Design the folding blade for the counter-clockwise rotors (seen from above) of a crop-spraying drone. Two blades share a hub, each on a pivot 40 mm from the shaft, in a steel bush 12 mm outside and 9 mm long that the blade must hold for good. The bush's full length is the height available at the pivot. A hub pillar 22 mm wide stands 16 mm inboard of the pivot, and the blade must swing 90 degrees each way and stop against it. The next rotor's shaft is 850 mm away, with an equal propeller. Peak duty is 4,000 rpm with 75 N of lift per blade. Blades meet dust, chemicals and the odd stalk, and are replaced often; 900 a year are needed.

Twisted aerofoils at 900 a year justify a mould, and the bush can be moulded in. Only shrinkage would grip a smooth bush, and nylon swells when wet and can let it go: a swell of 2% would open 0.12 mm all round. So 24 nylon ribs, 0.57 mm high and 5 mm long, fill a straight knurl in the bush's outside. The knurl stops 2 mm short of both ends, so the ribs hold the bush against pull as well as turning. The bush's designer is asked for the matching 24 V-grooves, 90 degrees wide and 0.57 mm deep, rolled before the bore is finished. PA6-GF30 is stiff, tough and fills thin edges.

The blade reaches 350 mm from its pivot, so the discs are 780 mm across and pass 70 mm apart. The chord is widest, 65 mm, at 95 mm out. Pitch falls from 19 degrees near the root to 8 at the tip, because the tip moves faster. Thickness falls from about 6 mm to 2.1 mm, which keeps mass near the shaft.

About 74 g centred 178 mm from the shaft pulls 2.3 kN. The eye is 30 mm wide and 6 mm thick, with an 18 mm boss up to the full 9 mm. Its net section is 18 × 6 + 6 × 3 = 126 mm², so it sees 18 MPa. The root's flanks widen slightly to meet the pillar at a quarter turn. Bending fatigue at the root is still to be tested.

CAD program (build123d, mm):

```python
"""Blade CCW. Origin on the pivot, halfway up the bush; x toward the tip, z up."""

import math
from build123d import *

LEAD_IN = 0.5
HUB_W = 22
ROOT_T = 9
ROOT_W = 30
ROOT_BUSH = 12
PILLAR_GAP = 16  # from a pivot to the pillar that stops its blade
BLADE_ROWS = ((13, 10, 20, 0, 5.6, 0, 0), (25, 13.5, 30, 3, 5.8, 0, 0), (45, 15, 41, 14, 5.7, 1, 0), (70, 18, 58, 19, 5, 2, 0),
              (95, 19, 65, 18, 4.4, 2.6, 0), (140, 18, 61, 15, 4.2, 2.5, 0.5), (200, 16, 52, 12, 3.6, 2, 1.5),
              (260, 13, 42, 10, 3, 1.6, 2.5), (310, 10, 32, 9, 2.5, 1.2, 3.5), (335, 7, 26, 8, 2.2, 1, 4), (350, 3, 18, 8, 1.8, 0.6, 4))
TRAILING_EDGE, GATE_X = 0.9, -14.7
ROOT_FULL, ROOT_L, ROOT_END, ROOT_DRAFT = 15, 30, (18, 3), 1  # the root tapers into the aerofoil between the two lengths
EYE_T, EYE_BOSS = 6, 18  # only a boss round the bush has the root's full thickness
KNURLS, KNURL, KNURL_L = 24, 0.8, 5  # grooves in the bush: number, width of a flank's square, length
UP = (Align.CENTER, Align.CENTER, Align.MIN)


def both_sides(half):
    """An outline that is symmetric about the x axis, from its +y half."""
    return [*half, *((x, -y) for x, y in reversed(half))]


def outline(points, mode=Mode.ADD):
    """A polygon in the open sketch, whichever way round its corners are listed."""
    area = sum(a[0] * b[1] - a[1] * b[0] for a, b in zip(points, [*points[1:], points[0]]))
    return Polygon(*(points if area > 0 else points[::-1]), align=None, mode=mode)


def chord_point(row, share, lift, hand):
    """A point of a blade section: share of the chord from the leading edge, lift above the chord."""
    x, lead, chord, pitch, _, _, rise = row
    along, a = (0.3 - share) * chord, math.radians(pitch)
    return Vector(x, hand * (lead - 0.3 * chord + along * math.cos(a) - lift * math.sin(a)),
                  rise + along * math.sin(a) + lift * math.cos(a))


def camber(row, share):
    return row[5] * (4 * share * (1 - share) - 0.84)


def aerofoil(row, hand):
    """A four-digit aerofoil with a blunt trailing edge."""
    def skin(share, side):
        form = 2.969 * math.sqrt(share) - 1.26 * share - 3.516 * share ** 2 + 2.843 * share ** 3 - 1.036 * share ** 4
        return chord_point(row, share, camber(row, share) + side * (row[4] * form + TRAILING_EDGE * share) / 2, hand)

    shares = (0.02, 0.08, 0.2, 0.4, 0.7, 1)
    points = [*(skin(s, 1) for s in shares[::-1]), skin(0, 1), *(skin(s, -1) for s in shares)]
    steps = [*(-math.sqrt(s) for s in shares[::-1]), 0, *(math.sqrt(s) for s in shares)]
    return Face(Wire([Edge.make_spline(points, parameters=steps), Edge.make_line(points[-1], points[0])]))


def blade_foil(hand):
    with BuildPart() as foil:
        loft([aerofoil(row, hand) for row in BLADE_ROWS])
    return foil.part


def blade_root():
    """The eye bears the blade's 2.3 kN at 4000 rpm with 18 MPa across its bush."""
    half = ROOT_W / 2
    flare = (PILLAR_GAP - half) / (HUB_W / 2)  # the flanks meet the hub's pillar at a quarter turn
    with BuildPart() as root:
        with BuildSketch():
            Circle(half)
            outline(both_sides([(0, half), (ROOT_FULL, half + flare * ROOT_FULL), (ROOT_L, ROOT_END[0] / 2)]))
            with Locations((GATE_X, 0)):  # flat for the gate
                Rectangle(ROOT_W, ROOT_W, align=(Align.MAX, Align.CENTER), mode=Mode.SUBTRACT)
        extrude(amount=EYE_T / 2, taper=ROOT_DRAFT)
        with BuildSketch(Plane.XZ):
            outline([(ROOT_FULL, EYE_T / 2), (ROOT_L, ROOT_END[1] / 2), (ROOT_L, EYE_T / 2)])
        extrude(amount=ROOT_W, both=True, mode=Mode.SUBTRACT)
        with Locations((0, 0, EYE_T / 2)):
            Cone(EYE_BOSS / 2, EYE_BOSS / 2 - LEAD_IN, (ROOT_T - EYE_T) / 2, align=UP)
        mirror(about=Plane.XY)
    return root.part


hand = 1

with BuildPart() as part:
    add(blade_foil(hand))
    add(blade_root())
    Cylinder(ROOT_BUSH / 2, ROOT_T, mode=Mode.SUBTRACT)
    with PolarLocations(ROOT_BUSH / 2, KNURLS):  # ribs that fill the bush's knurl and hold it for good
        Box(KNURL, KNURL, KNURL_L, rotation=(0, 0, 45))

result = part.part
```
